Where an RF match network plugs into its chamber, a live rod passes through the grounded rear panel. This part centres the rod, insulates it and takes the plugging force of up to 100 N, directed inward.

From the panel's outer face:
- The panel has a 60 mm hole.
- A grounded collar on the panel has a recess 64 mm across and 4 mm deep, facing the panel, and a 60 mm bore beyond it.
- The rod's neck is 16 mm across. Its 20 mm head begins 14 mm out and presses inward.
- Behind, a 20 mm copper post ends 0.3 mm inside the face.

The rod stands at up to 4.1 kV peak, with 3.2 and 40.68 MHz on it together. Air around is at up to 57 °C. The part goes on from outside, after the post and before collar and rod. One per unit, 400 units a year.

PTFE has very low loss at 40.68 MHz, so the field round the rod hardly heats it. The part is turned from bar as a disc with a hub.

The disc is 63.7 mm across and 4 mm thick, and fills the collar's recess with 0.3 mm of play. It overlaps the rim of the panel's hole by a ring of 359 mm². There 100 N makes 0.3 MPa, low enough for a soft plastic.

The hub is 30 mm across and brings the total length to 14 mm, where the rod's head rests on it. It also lengthens the surface path. On the outside, current would have to creep some 29 mm from head to collar; on the inside it is 20 mm from post to panel, for 4.1 kV.

The bore is 16.3 mm, a loose fit on the neck. Shear where hub meets disc is 100 / (π x 30 x 4) = 0.3 MPa. The disc also bends between hub and panel, and that remains to be tested.

The model, in CadQuery:

```python
"""Output insulator."""

import cadquery as cq

PTFE_PLAY = 0.3
NECK_D = 16
DISC_D, DISC_T, HUB_D, HUB_L = 64, 4, 30, 14

insulator = (
    cq.Workplane("XY")
    .circle((DISC_D - PTFE_PLAY) / 2)
    .extrude(DISC_T)
    .faces(">Z")
    .workplane()
    .circle(HUB_D / 2)
    .extrude(HUB_L - DISC_T)
    .faces(">Z")
    .edges()
    .chamfer(1)
    .faces(">Z")
    .workplane()
    .hole(NECK_D + PTFE_PLAY)
)

result = insulator
```
